- Hinge pin between a jaw tail and a handle fork of a bolt cutter.
- Fork: two 3.4 mm cheeks with a 6.7 mm slot between them, 13.5 mm overall. The jaw tail in the slot is 6.5 mm thick. All holes are 5.5 mm; allow 0.1 mm of play.
- Under the head lies either a 1 mm washer or a 1.21 mm plate; one bolt must suit both places.
- On the far side: a 1 mm washer and an M5 lock nut, 6.2 mm high and 8 mm across flats. It is only run up snug, so that the fork stays free.
- Load: up to 8.4 kN from the tail, shared by the cheeks.
- Wet and muddy work, with occasional oil.
- Two per tool, 100,000 a year.

The thread must stay out of the bearing, so the bolt has a plain 5.4 mm shank and steps down to M5 only at its end. The shank is 14.3 mm long. It reaches 3.2 mm into the far cheek over the washer and 3.0 mm over the plate, out of 3.4 mm, so one length suits both places and the nut never runs onto the shoulder.

Two shear planes share the 8.4 kN: 4,200 / 22.9 = 183 MPa, well within boron steel 23MnB4 hardened to class 10.9. Bending governs. With the load spread evenly over tail and cheeks, the moment is 4,200 × (3.4 / 2 + 0.1 + 6.5 / 4) = 14,400 N mm; on the shank's section modulus of 15.5 mm³ that is 930 MPa, against a yield of 940 MPa. So the shank just stays straight at full load, with next to no reserve, and an overload bends it before it shears.

Overall length is 23.5 mm. That brings the point about 1.6 mm past the lock nut over the thicker stack, so the nylon grips full thread. The head is a hexagon 8 mm across flats and 3.5 mm high, so the nut's spanner size fits both ends.

It is cold headed, the hexagon trimmed and the thread rolled, then hardened and blackened.

The model, in OpenSCAD:

```openscad
// Lever bolt.

$fn = 96;

PLAY = 0.1;  // in each pivot
SHANK_CONE = 0.3;  // on every bolt
BOLT_POINT = 0.5;
LEVER_HOLE = 5.5;
LEVER_THREAD = 5;
LEVER_BOLT_L = 23.5;
LEVER_SHANK_L = 14.3;
LEVER_AF = 8;
LEVER_HEAD_H = 3.5;
eps = 0.01;  // overlap of shank and head

// A hexagon on z = 0, its upper corners chamfered.
module hexagon(across_flats, height) {
    top = across_flats / 2 - 0.1;
    intersection() {
        cylinder(h = height, d = 2 * across_flats / sqrt(3), $fn = 6);
        cylinder(h = height, r1 = top + height * sqrt(3), r2 = top);
    }
}

// A bolt below its head: plain bearing shank, cone, thread and point.
module shank(hole, plain, thread, length) {
    r = (hole - PLAY) / 2;
    major = thread / 2;
    rotate_extrude()
        polygon([
            [0, eps],
            [r, eps],
            [r, -plain],
            [major, -plain - SHANK_CONE],
            [major, BOLT_POINT - length],
            [major - BOLT_POINT, -length],
            [0, -length],
        ]);
}

union() {
    shank(LEVER_HOLE, LEVER_SHANK_L, LEVER_THREAD, LEVER_BOLT_L);
    hexagon(LEVER_AF, LEVER_HEAD_H);
}
```
